Design the piece that holds a motor's power cable in its plastic outlet.
- Cable jacket: 8 mm, round, soft. Its axis runs 5.5 mm above the motor's flat side.
- The outlet's mouth is a stiff arch, 10 mm wide inside and 8 mm long, round over the cable and open toward the motor. Two screws draw it down.
- Under the mouth, two grooves 2.2 mm wide and about 0.5 deep run along the motor's side, 4.7 mm to either side of the cable's axis. About 3 mm in they meet a rubber gasket, let into the side and 0.3 mm proud of it, which runs on under the room.
- Behind the mouth is a room 12 mm wide. In front there is free air.
- The cable must not slip at 100 N of pull, nor turn at 0.35 N m.
- The piece must stay in the mouth when the cable is pulled or pushed.
- Dust must not pass between cable and outlet; the motor's side reaches about 100 °C.
- It is slid onto the cable by hand. 3,000 a year.

Between a stiff arch and a soft jacket I want rubber that is too big for its room. The body is 10.6 mm wide in a mouth of 10, so closing the outlet squeezes it by 0.3 on each side and seals as well. Underneath, it seals on the gasket: the first 3 mm lie over the grooves and can't be counted on to keep dust out.

The bore is 7.8 mm, snug on the jacket. Three ribs at a pitch of 2.6 mm reach in to 7.0 and press half a millimetre into it. I estimate that the squeeze alone holds about 140 N; both pull and twist are to be tested.

A lip 12 mm wide and 1 thick lies outside the mouth. A flange 11.6 wide and 1.2 thick lies inside. Both are wider than the arch, so the piece can't be drawn through either way.

It is pressed in EPDM for the heat. The rubber is soft enough to strip off a ribbed core pin, so the bore needs no split tool.

The model, in FreeCAD:

```python
"""Cable grip."""

import math

import FreeCAD as App
import Part
from FreeCAD import Vector

OUTLET_ROOM_W = 12
POWER_H = 5.5
GRIP_W, GRIP_L, GRIP_SQUEEZE, GRIP_LIP, GRIP_FLANGE = 10, 8, 0.3, 1, 1.2
GRIP_BORE, GRIP_RIB_D, GRIP_RIBS, GRIP_RIB_PITCH = 7.8, 7, 3, 2.6  # the ribs bite into the jacket: 100 N of pull, 0.35 N m of twist


def polar(radius, degrees):
    return radius * math.cos(math.radians(degrees)), radius * math.sin(math.radians(degrees))


def arch(width, height, z):
    """The mouth of the outlet: round about the cable, flaring to its base."""
    r = width / 2
    x, y = polar(r, 2)
    left, right = Vector(-x, height + y, z), Vector(x, height + y, z)
    sides = Part.makePolygon([left, Vector(-r - 0.2, 0, z), Vector(r + 0.2, 0, z), right])
    top = Part.Arc(right, Vector(0, height + r, z), left).toShape()
    return Part.Face(Part.Wire(sides.Edges + [top]))


def grip_bore():
    """The grip's bore with its ribs, as a solid about z."""
    bore, rib, ribs = GRIP_BORE / 2, GRIP_RIB_D / 2, []
    for k in range(GRIP_RIBS):
        z = GRIP_L / 2 + (k - (GRIP_RIBS - 1) / 2) * GRIP_RIB_PITCH
        ribs += [(bore, z - 0.8), (rib, z - 0.4), (rib, z + 0.4), (bore, z + 0.8)]
    points = [(0, -GRIP_LIP), (bore, -GRIP_LIP), *ribs, (bore, GRIP_L + GRIP_FLANGE), (0, GRIP_L + GRIP_FLANGE)]
    section = Part.makePolygon([Vector(r, 0, z) for r, z in points + points[:1]])
    return Part.Face(section).revolve(Vector(0, 0, 0), Vector(0, 0, 1), 360)


grip = arch(GRIP_W + 2 * GRIP_SQUEEZE, POWER_H, 0).extrude(Vector(0, 0, GRIP_L))
lip = arch(GRIP_W + 2 * GRIP_LIP, POWER_H, -GRIP_LIP).extrude(Vector(0, 0, GRIP_LIP))
flange = arch(OUTLET_ROOM_W - 0.4, POWER_H - 0.4, GRIP_L).extrude(Vector(0, 0, GRIP_FLANGE))
grip = grip.multiFuse([lip, flange]).removeSplitter()
grip = grip.cut(grip_bore().translated(Vector(0, POWER_H, 0)))

result = grip
Part.show(result)
```
